Several 40 mm shafts in a gear hobber need a stop that can be put anywhere along them. Three stops end the 12 mm stroke of clutch spools, which are 70 mm across. One backs up a loose bronze sleeve, 60 mm outside and 40 mm inside, which turns against it at about 54 rpm. One keeps a key from creeping out of its seat.

The shafts are ground to 39.98 mm and have no shoulder or groove at these places, except that the key's seat, 12 mm wide and 5 mm deep, runs on under the stop that holds the key. A shifter arm passes 41 mm from the shaft's axis. Thrust reaches about 500 N when the traverse motor starts. Most of these places are splashed with oil, and fitters must be able to slide the stop along during assembly. One design should do for all five places, so 150 a year.

With no shoulder or groove to use, the stop has to grip a plain shaft. A ring with one M8 set screw does that, and slides freely until the screw is tightened.

The bore is 40 mm. The outside is 63 mm, which covers the whole end of the 60 mm bronze sleeve and stays 9.5 mm inside the passing shifter arm. That leaves an 11.5 mm wall, so a 10 mm long set screw sits 1.5 mm below the surface and nothing sticks out of the turning ring.

A length of 20 mm puts the screw in the middle with 6 mm of metal on each side of its thread, and keeps the ring square on the shaft.

It is C45, turned and bored in one chucking so that bore and thrust face run true, then drilled and tapped. Both ends have 1 mm chamfers.

The part in CadQuery (millimetres):

```python
"""Shaft collar."""

import cadquery as cq

SHAFT_D = 40

bore = SHAFT_D
outside = 63

ring = (
    cq.Workplane("XY")
    .circle(outside / 2)
    .extrude(20)
    .faces("<Z or >Z")
    .edges()
    .chamfer(1)
    .faces(">Z")
    .workplane()
    .hole(bore)
)

# M8, from the bore out toward +Y. Where a key's seat runs under the ring,
# the ring is turned so that the screw stands a quarter turn from the seat.
set_screw_hole = (
    cq.Workplane("XZ", origin=(0, 0, 10))
    .circle(8 / 2)
    .extrude(-(outside / 2 + 1))
)

result = ring.cut(set_screw_hole)
```
